- Job: hook a lap tray under one wheelchair armrest, stop it at the right place and hold its clamp screws.
- Datum: outer front corner of the upper face; x toward the armrest, y rearward.
- Above it: a wooden wall, x 0 to 12, y 0 to 390, that takes 3.5 mm wood screws at x = 6.
- Armrest frame: outer face at x = 15.5, underside 2 mm above the datum face, rear end at y = 332.
- Armrest post: x 34 to 50, front face at y = 140. The tray must stop against it. The part behind that slides past the post.
- M5 thumb screws from below, in pronged nuts (6.4 barrel, 15 flange, 1.2 thick): two press on the frame at x = 21, y 110 and 280, with up to 250 N each; one at y = 336 stands behind the frame.
- Indoors, spills. 50 a year.

The clamp screws push down on a ledge that is held along one edge, so the part is bent across its width. Solid wood could split along the grain there; plywood has plies running both ways. It is routed from 9 mm sheet.

The clamp screw stands 15 mm out from the line of the wood screws, which sit 20 mm to either side of it. Between their holes 36 mm of width works: 250 × 15 / (36 × 9² / 6) = 7.7 MPa, which is low for plywood.

The ledge is 31 mm wide. It reaches 15.5 mm under the frame and passes the post with 3 mm to spare. A lug from y = 100 to 140 stands out to x = 44. Its outer and inner corners are rounded by 4, so its flat meets about 5 mm of the post's face, from x = 35 to 40. A sharp edge on the post, at x = 34, touches the inner rounding 0.1 mm sooner, which does no harm. The last 30 mm taper by 10, so that the ledge finds its way past the post.

The nuts' flanges are let in 1.2 mm from above, so they clear the armrest, and the clamp screws pull them deeper into their seats.

CAD program (FreeCAD, mm):

```python
"""Mirrored lip."""

import FreeCAD as App
import Part
from FreeCAD import Vector

Z = Vector(0, 0, 1)
SIDES = (1, -1)
CLEAR = {2: 2.3, 2.5: 2.8, 3: 3.4, 3.5: 3.9, 4: 4.5, 5: 5.5}
T_NUT_D = 6.4
T_NUT_FLANGE = 1.2
CHANNEL_WALL = (12, 390, 36)
CHANNEL_LIP = (31, CHANNEL_WALL[1], 9)
CHANNEL_FRONT = 88
LIP_CORNER, LIP_LEAD_IN = 14, 30
LIP_STOP = (13, 40)  # a lug that meets the armrest's post: how far it stands out, and its length
TRAY_LOCK_X, TRAY_LOCKS, TRAY_CATCH = -21, (110, 280), 336  # from the wall's outer face, and from the front
LIP_SCREWS = (*[y + s * 20 for y in TRAY_LOCKS for s in SIDES], 30, 360)
T_NUT_RECESS_D = 15.5
ARMREST_POST_Y = 250
ARMREST_POST_L = 44


def bore(shape, at, way, d, depth):
    return shape.cut(Part.makeCylinder(d / 2, depth, at, way))


def wood_screw_hole(shape, at, way, screw, depth):
    shape = bore(shape, at, way, CLEAR[screw], depth)
    return shape.cut(Part.makeCone(screw, 0, screw, at, way))


LIP_NUTS = [(TRAY_LOCK_X, y) for y in (*TRAY_LOCKS, TRAY_CATCH)]
LIP_HOLES = [(-CHANNEL_WALL[0] / 2, y) for y in LIP_SCREWS]


def lip_blank():
    """From its outer front corner: round at the front, tapered at the back to find its way past the armrest's post."""
    (w, length, h), (lug, lug_length) = CHANNEL_LIP, LIP_STOP
    stop = ARMREST_POST_Y - ARMREST_POST_L / 2 - CHANNEL_FRONT
    points = [(0, 0), (0, length), (TRAY_LOCK_X, length), (-w, length - LIP_LEAD_IN), (-w, stop), (-w - lug, stop),
              (-w - lug, stop - lug_length), (-w, stop - lug_length - lug), (-w, 0)]
    outline = Part.makePolygon([Vector(x, y, 0) for x, y in [*points, points[0]]])
    blank = Part.Face(outline).extrude(Vector(0, 0, -h))

    def corners(shape):
        """The upright edges, but for those on the wall's outer face."""
        return [e for e in shape.Edges if abs(e.CenterOfMass.z + h / 2) < 0.01 and e.CenterOfMass.x < -1]

    blank = blank.makeFillet(4, [e for e in corners(blank) if e.CenterOfMass.y > 1])
    return blank.makeFillet(LIP_CORNER, [e for e in corners(blank) if e.CenterOfMass.y < 1])


def make_channel_lip():
    """Hooks under the armrest. Its lug stops the tray, a screw behind the armrest's frame keeps it on, and two more take up the play."""
    h = CHANNEL_LIP[2]
    lip = lip_blank()
    for x, y in LIP_HOLES:
        lip = wood_screw_hole(lip, Vector(x, y, -h), Z, 3.5, h)
    for x, y in LIP_NUTS:
        lip = bore(lip, Vector(x, y, 0), -Z, T_NUT_D, h)
        lip = bore(lip, Vector(x, y, 0), -Z, T_NUT_RECESS_D, T_NUT_FLANGE)
    return lip


result = make_channel_lip().mirror(Vector(0, 0, 0), Vector(1, 0, 0))
Part.show(result)
```
